Design the moving member of a small pilot-operated air valve that must shut by supply pressure alone and open when pilot air of the same pressure acts on its top. It slides in a fixed sleeve whose bores, measured up from the seat, are 3.6 mm to a height of 7.3, 6.4 to 10.8 and 8.4 to 14.7; supply air fills the 3.6 bore, and the space just above 10.8 is vented. The seat is a lip round the 3.6 bore, 0.3 wide, which stands 0.3 below the sleeve's end face. Below the seat it carries a rubber disc, 5 across and 1.2 thick with a 2.5 hole, backed by a brass cup with a 1.1 floor and a 1.8 hole. The stroke is 1 mm, pressure 0.25 to 0.7 MPa, ring drag about 2 N, and 40,000 are made a year.

The bores set the forces. At 0.25 MPa, air under the 6.4 mm guide lifts the stem with 32.2 × 0.25 = 8 N. Pilot air on the 8.4 mm piston beats that by (55.4 − 32.2) × 0.25 = 5.8 N. Once shut, air on the disc leaves about 5 N on the seat. All three are well above the drag, so no spring is needed.

It is turned from 6061 bar in one chucking with the tail outward. Guide and piston each carry a 1 mm ring squeezed only 12%, to keep friction low. The guide's lower edge stands 1 mm above the sleeve's step and lands there when open; the piston still has 0.1 mm to spare.

The waist is 2.5 mm, which leaves 5.3 mm² of passage in the seat. A 3.1 mm collar presses on the disc. The shoulder below it sits on the cup's floor, so riveting the 1.76 mm tail cannot crush the rubber: the gap stays 1.0 mm for a 1.2 mm disc. At 0.7 MPa the tail carries at most 22.5 N, or 9 MPa.

The model, in CadQuery:

```python
"""Poppet stem. At the lowest supply, 0.25 MPa, air under the guide shuts the valve with 8 N and presses its seat with 5 N;
pilot air on the larger piston holds it open with 5.8 N. The greased rings drag with about 2 N.
Drawn as riveted: the tail is turned straight, 1.76 across and 2.2 long, so that the cup goes on before the head is formed."""

import cadquery as cq

GROOVE_W, GLAND, SLIDING_GLAND = 1.4, 0.8, 0.88  # for O-rings of 1 mm cord; all rings are fitted with silicone grease
PISTON_BORE = 8.4
GUIDE_BORE = 6.4
SEAT_BORE = 3.6
STROKE = 1
LEDGE_Z = 10.8
CYLINDER_Z = 7.3
STEM_D = 2.5
DISC_T = 1.2
CUP_FLOOR = 1.1
CUP_HOLE = 1.8
RIVET_D = 2.6
RIVET_H = 0.5


def groove(r, bore, z, gland=GLAND, width=GROOVE_W):
    """The corners of an O-ring groove at z, on a land of radius r that runs in bore."""
    root, low, high = bore / 2 - gland, z - width / 2, z + width / 2
    return [(r, low), (root, low), (root, high), (r, high)]


GUIDE_R, PISTON_R, SEAT_R, STEM_R, TAIL_R = GUIDE_BORE / 2 - 0.03, PISTON_BORE / 2 - 0.04, SEAT_BORE / 2, STEM_D / 2, CUP_HOLE / 2 - 0.02
GUIDE_SEAL = 9.5
PISTON_SEAL = 13.1
GUIDE_Z = CYLINDER_Z + STROKE
PISTON_Z = LEDGE_Z + STROKE + 0.1
PISTON_H = 2.4
DISC_Z = 0.15 - DISC_T  # the seat's lip sinks into the disc
CUP_Z = DISC_Z - CUP_FLOOR
STEM_WAIST = [(STEM_R, 0.5), (STEM_R, GUIDE_Z)]
STEM_COLLAR = [(STEM_R, DISC_Z), (STEM_R, -0.05), (SEAT_R - 0.25, -0.05), (SEAT_R - 0.25, STEM_WAIST[0][1])]  # clamps the disc
GUIDE_EDGE, PISTON_EDGE = ([(r - 0.1, z), (r, z + 0.1)] for r, z in ((GUIDE_R, GUIDE_Z), (PISTON_R, PISTON_Z)))
GUIDE_GROOVE = groove(GUIDE_R, GUIDE_BORE, GUIDE_SEAL, SLIDING_GLAND)
PISTON_GROOVE = groove(PISTON_R, PISTON_BORE, PISTON_SEAL, SLIDING_GLAND)
STEM_OUTSIDE = [(TAIL_R, DISC_Z), *STEM_COLLAR, *STEM_WAIST, *GUIDE_EDGE, *GUIDE_GROOVE,
                (GUIDE_R, PISTON_Z), *PISTON_EDGE, *PISTON_GROOVE, (PISTON_R, PISTON_Z + PISTON_H)]
RIVET = [(RIVET_D / 2, CUP_Z - RIVET_H), (RIVET_D / 2, CUP_Z), (TAIL_R, CUP_Z)]
outline = [(0, RIVET[0][1]), *RIVET, *STEM_OUTSIDE, (0, STEM_OUTSIDE[-1][1])]

result = cq.Workplane("XZ").polyline(outline).close().revolve(360, (0, 0, 0), (0, 1, 0))
```
